This closes the top of an upright motor's sleeve and lets the motor's lead out. Datum is the sleeve's rim; the sleeve has a 32.2 mm bore and is 38 mm outside. An M3 set screw in its wall, 4 mm below the rim, must be able to hold the part.

Inside, the encoder is 26 mm across and ends 2 mm above the rim. Its plug reaches 6.8 mm. The lead's thin cores are plugged in with the top open, then must coil above the encoder with bends no tighter than 6 mm radius.

The 3 mm lead leaves sideways through a moulded grommet, made for an 8 mm hole and a 5.5 mm wall. The part must go on without turning, or the cores twist. Hands touch it whenever the motor is lifted. Quantity: 1,000 a year.

Because it must not turn, the cap has a plain spigot instead of a thread. The spigot is 32.1 mm in diameter, 0.1 mm under the bore, and 8 mm long, so the set screw meets its middle.

The cap is turned from 6061 bar. A 28 mm bore clears the encoder by 1 mm all round and runs 13 mm above the rim. That leaves about 6 mm over the plug for the coiled cores, under a 2 mm roof.

Outside it matches the sleeve's 38 mm, so the hand feels no step, and stands 15 mm high with a 4 mm rounded top edge. The wall is then 5 mm thick; on the curved surfaces the grommet spans about 5.5 mm.

The cap's lower outer edge has a 0.3 mm chamfer, the same as the sleeve's rim. Left square, it would be a sharp corner that the rim's chamfer lays bare to the fingers. The two chamfers meet in a shallow groove, 0.6 mm wide and 0.3 mm deep.

The 8 mm hole is centred 7 mm above the rim. Its upper edge ends where the rounding begins, so the whole hole lies in the plain cylinder.

CAD program (OpenSCAD, mm):

```openscad
// Motor cap. It slips into the sleeve without turning, once the lead is plugged into the encoder, and a set screw holds it.

$fn = 96;
eps = 0.01;

lead_in = 0.4;
edge = 0.3;
sleeve_d = 38;
cap_h = 15;
cap_r = 4;
cap_spigot_d = 32.1;
cap_spigot_l = 8;
cap_bore = 28;
cap_room = 13;
lead_hole_z = 7;  // the lead leaves above the encoder
wide_grommet_hole = 8;

function cap_spigot() =
    let (r = cap_spigot_d / 2)
    // The shoulder's outer edge is broken for the hand, like the sleeve's rim
    [
        [r - lead_in, -cap_spigot_l],
        [r, lead_in - cap_spigot_l],
        [r, 0],
        [sleeve_d / 2 - edge, 0],
        [sleeve_d / 2, edge]
    ];

// Quarter circle from the side up to the top
function rounded_rim() = [
    for (i = [0 : $fn / 4])
        let (a = i * 360 / $fn)
        [sleeve_d / 2 - cap_r + cap_r * cos(a), cap_h - cap_r + cap_r * sin(a)]
];

module cap() {
    difference() {
        rotate_extrude()
            polygon(concat(
                [[0, -cap_spigot_l]],
                cap_spigot(),
                rounded_rim(),
                [[0, cap_h]]
            ));

        translate([0, 0, -cap_spigot_l - eps])
            cylinder(d = cap_bore, h = cap_spigot_l + cap_room + eps);

        translate([0, 0, lead_hole_z])
            rotate([0, 90, 0])
                cylinder(d = wide_grommet_hole, h = sleeve_d / 2 + eps);
    }
}

cap();
```
